- Dark ceiling of the slot through which a robot's lidar looks out. It hides the underside of a steel plate, so that nothing shines back at the scanner.
- Datum: robot axis and the plate's underside, front toward −y. The beam turns 25 mm below. A cover of 220 mm inside radius surrounds it.
- Posts, 12 mm: (±120, −120), (±142, 135).
- Screw heads, 10.5 mm across and 3.3 high: (±150, ±105).
- Nut flanges, 8 mm across and 2 high: (±75, −50), (168, ±44), (±22.5, −152).
- A hose nut, 22 mm across flats: (−38, 182). A cable grommet, 32 mm across: (−156, 60).
- The plate has four M3 threads at radius 200, 40° either side of front and rear.
- Disinfectant mist; 300 a year.

A flat, dull, black surface is all the scanner needs, so this is a disc cut from 3 mm matt black ABS. The colour goes right through, and no paint can wear off when it is wiped.

At 219 mm radius it fills the cover with 1 mm to spare. Three millimetres swallows the nut flanges and leaves the screw heads only 0.3 mm proud, far above the beam.

Every hole clears what comes through it: 13 mm for posts and screw heads, 9 mm for nut flanges, 28 mm for the hose nut, which measures 25.4 mm over its corners, and 39 mm for the grommet. The disc therefore lies flat against the plate. Four 3.4 mm holes near the rim take its screws. It carries nothing but itself.

CAD program (OpenSCAD, mm):

```openscad
// Upper liner. z = 0 is its lower face; the plate's underside lies at z = 3.

$fn = 96;

PLATE_R = 219;
LINER_T = 3;
POST_X = 150;
POST_Y = 105;
CONVERTER_PITCH = 88;
BRACKET_PITCH = 45;
BRACKET_BOLT = 16;
TRUNK = [-156, 60];
TRUNK_D = 30;
TRAY_DRAIN = [-38, 182];
SLOT_POST_D = 12;
CORNER = 120;
REAR_POST = [142, 135];
BOOSTER_AT = [168, 0];
SPEAKER_Y = -168;
CLEAR_M3 = 3.4;
CLINCH_ROOM = 9;
SIDES = [1, -1];

// The four corners of a bolt pattern.
function grid(width, length) =
    [for (i = SIDES, j = SIDES) [i * width / 2, j * length / 2]];

function pair(pitch, y = 0) = [for (i = SIDES) [i * pitch / 2, y]];

function ring(radius, angles) =
    [for (a = angles) [radius * sin(a), -radius * cos(a)]];

UPRIGHTS = grid(2 * POST_X, 2 * POST_Y);
SLOT_POSTS = concat(pair(2 * CORNER, -CORNER), pair(2 * REAR_POST[0], REAR_POST[1]));
BOOSTER_BOLTS = [for (i = SIDES) BOOSTER_AT + [0, i * CONVERTER_PITCH / 2]];
SPEAKER_BOLTS = pair(BRACKET_PITCH, SPEAKER_Y + BRACKET_BOLT);
LINER_BOLTS = ring(200, [40, 140, 220, 320]);  // at the plate's M3 threads
TRAY_BOLTS = pair(150, -50);
PLATE_NUTS = concat(TRAY_BOLTS, BOOSTER_BOLTS, SPEAKER_BOLTS);

module holes(points, d) {
    for (p = points)
        translate(p) circle(d = d);
}

module liner(radius, heads) {
    difference() {
        circle(radius, $fn = 360);
        holes(concat(heads, SLOT_POSTS), SLOT_POST_D + 1);
        holes(LINER_BOLTS, CLEAR_M3);
        holes([TRUNK], TRUNK_D + 9);
        holes([TRAY_DRAIN], 28);
    }
}

linear_extrude(LINER_T)
    difference() {
        liner(PLATE_R, UPRIGHTS);
        holes(PLATE_NUTS, CLINCH_ROOM);
    }
```
